Two brackets hold the push bar at the rear of a wheeled robot cart, one at each end, so 400 are needed a year. With the bar's axis as datum, the bar is 30 mm thick, runs across the cart and takes an M8 screw in the middle of its end face; the cart's 15 mm top plate has its upper face 18 mm below that axis and its edge 35 mm forward of it, with tapped M6 holes 45 and 63 mm forward, in line with the bracket's middle. People push, lean and lift on the bar, which puts up to 250 N up or down on each bracket, and hands and sleeves pass close by.

The bar's axis lies 35 mm beyond the plate, so the bracket is a foot with a round head. The foot is a 10 mm sole running 76 mm forward of the bar's axis, past both M6 screws. The head has an 18 mm radius, which covers the bar's 15 mm, and a 9 mm hole for the bar's screw.

Lifting with 250 N bends the sole most at the first screw: 250 × 45 = 11 Nm. Even counting only the 12.5 mm of width beside the countersink, less its chamfered corners, that is about 56 MPa, well within 6061-T6.

The screws are countersunk, so nothing stands up near the hands. A 7 mm radius joins head and sole. Square edges round the side faces would scrape a hand that slides along the bar to its end, so both faces have a 1 mm chamfer all round. It leaves the head a flat of 17 mm radius, still more than the bar's 15 mm. The two lower corners have a 2 mm radius, as the chamfer would run a 1 mm one to a point.

But for the chamfers, the side view is the same through the whole 26 mm width. The bracket is therefore contoured and chamfered lying on its side, then faced and chamfered from the other side, and drilled. Being symmetrical, one piece fits both ends of the bar. It is powder coated.

CAD program (build123d, mm):

```python
"""Handle bracket. z = 0 is the plate's upper face, 18 below the bar's axis, which lies along x at y = 0; forward is -y."""

import math
from typing import NamedTuple
from build123d import *

HANDLE_UP = 18
BRACKET_W, BRACKET_D, BRACKET_TOE, BRACKET_SOLE = 26, 36, 76, 10
BRACKET_BOLTS = [(0, -45), (0, -63)]
PITCH = {3: 0.5, 4: 0.7, 5: 0.8, 6: 1, 8: 1.25, 16: 1.5, 20: 1}
CLEARANCE = {3: 3.4, 4: 4.5, 5: 5.5, 6: 6.6, 8: 9}


class Holes(NamedTuple):
    """A pattern of like holes. Each place stands on the face, with its z out of the metal."""

    places: list
    d: float
    depth: float
    kind: str = "drill"  # or "tap", "ream"
    blind: bool = False
    counterbore: tuple = None  # diameter, depth
    countersink: float = 0


def radial(places):
    return [place * Rot(0, 90, 0) for place in places]


def chamfered(profile):
    """(radius, z) corners of a profile of (diameter, z) or (diameter, z, chamfer)."""
    points = [Vector(p[0] / 2, p[1]) for p in profile]
    result = []
    for k, (corner, given) in enumerate(zip(points, profile)):
        neighbours = (points[k - 1], points[(k + 1) % len(points)])
        result += [corner + (n - corner).normalized() * given[2] for n in neighbours] if len(given) > 2 else [corner]
    return [(p.X, p.Y) for p in result]


def half_section(profile):
    return Face(Wire.make_polygon([(r, 0, z) for r, z in chamfered(profile)]))


def drill(*patterns):
    """Cuts hole patterns into the part being built."""
    for h in patterns:
        if h.counterbore:
            profile = [(0, 1), (h.counterbore[0], 1), (h.counterbore[0], -h.counterbore[1]), (h.d, -h.counterbore[1])]
        elif h.countersink:
            profile = [(0, 0.2), (h.countersink + 0.4, 0.2), (h.d, (h.d - h.countersink) / 2)]
        else:
            profile = [(0, 0.5), (h.d, 0.5)]
        d, depth = h.d, h.depth
        profile.append((d, -depth))
        if h.blind and h.kind != "drill":
            d, depth = (d - PITCH[d], depth + 2 * PITCH[d]) if h.kind == "tap" else (d - 0.2, depth + 0.8)
            profile += [(d, -h.depth), (d, -depth)]
        profile.append((0, -depth - h.blind * d / 2 / math.tan(math.radians(70))))
        tool = Solid.revolve(half_section(profile), 360, Axis.Z)
        add([place * tool for place in h.places], mode=Mode.SUBTRACT)


BRACKET_HOLES = Holes([Pos(*bolt, BRACKET_SOLE) for bolt in BRACKET_BOLTS], CLEARANCE[6], BRACKET_SOLE, countersink=13.5)
BRACKET_EYE = Holes(radial([Pos(BRACKET_W / 2, 0, HANDLE_UP)]), CLEARANCE[8], BRACKET_W)


def bracket_outline():
    r = BRACKET_D / 2
    with BuildSketch(Plane.YZ, mode=Mode.PRIVATE) as outline:
        with BuildLine():
            FilletPolyline((-r, HANDLE_UP), (-r, BRACKET_SOLE), (-BRACKET_TOE, BRACKET_SOLE), (-BRACKET_TOE, 0), (r, 0), (r, HANDLE_UP), radius=[7, 3, 2, 2])
            ThreePointArc((r, HANDLE_UP), (0, HANDLE_UP + r), (-r, HANDLE_UP))
        make_face()
    return outline.sketch


with BuildPart() as part:
    extrude(bracket_outline(), BRACKET_W / 2, both=True)
    sides = part.edges().group_by(Axis.X)
    chamfer(sides[0] + sides[-1], 1)  # for the hands; the outline's outer corners need a larger radius than this
    drill(BRACKET_HOLES, BRACKET_EYE)

result = part.part
```
